Inside the neck of a lamp's shade, something has to spread the load of the bracket riveted outside. The neck is 1.2 mm soft aluminium, a cone widening 4 degrees a side. Distances are from its closed end: the two 4 mm rivets are at 62 and 76 mm, where the inside radius is about 38 and 39 mm. A cord grip's shoulder takes up the same side of the neck as far as 48 mm. Toward the mouth there is room to 90 mm, and 5 mm of depth is free for plate and rivet heads.

The head weighs 0.6 kg, and a hand on the rim can add 20 N, 140 mm from the rivets. Dry and warm; 4,000 a year.

The hand's 2.8 N m, taken by two rivets 14 mm apart, can pull one of them with about 200 N. Soft sheet 1.2 mm thick would dish under a bare rivet head, so I put 2 mm of 3003-H14 aluminium behind it. It is the shade's own metal, so the two don't corrode each other.

The plate is 32 mm along the neck and 42 mm round it. Centred on the rivets, it runs from 53 to 85 mm, which leaves 5 mm to the cord grip.

I curve it as a plain cylinder, as a cone would gain nothing at this length. Its outer radius is 37 mm, half a millimetre tighter than the neck at the plate's narrow end. It therefore touches along its middle, under the rivets, and its long edges can't hold it off. The two 4.1 mm holes are laser cut with the outline while the blank is flat.

The part in CadQuery (millimetres):

```python
"""Backing plate.

The origin is midway between the rivets, on the face that lies against the neck, 69 mm from the neck's closed end.
x runs along the neck, and z points in toward its axis.
"""

from math import degrees, radians, tan
import cadquery as cq

BACKING_L, BACKING_W, BACKING_T = 32, 42, 2  # spreads the bracket's load inside the neck
RIVET_HOLE = 4.1
RIVET_X = 7
SHADE_T = 1.2
END_D = 70
NECK_TAPER = 4
BRACKET_AT = 69


def neck_r(z):
    return END_D / 2 + z * tan(radians(NECK_TAPER))


BACKING_R = neck_r(BRACKET_AT - BACKING_L / 2) - SHADE_T - 0.5  # a little tighter than the neck, so that it seats under the rivets
BACKING_ARC = degrees(BACKING_W / BACKING_R)

backing = (
    cq.Workplane("XZ")
    .center(0, BACKING_T / 2)
    .rect(BACKING_L, BACKING_T)
    .revolve(BACKING_ARC, (0, BACKING_R - BACKING_T / 2, 0), (1, BACKING_R - BACKING_T / 2, 0))
    .rotate((0, 0, BACKING_R), (1, 0, BACKING_R), -BACKING_ARC / 2)
)

rivet_holes = (
    cq.Workplane("XY")
    .pushPoints([(-RIVET_X, 0), (RIVET_X, 0)])
    .circle(RIVET_HOLE / 2)
    .extrude(2 * BACKING_T, both=True)
)

result = backing.cut(rivet_holes)
```
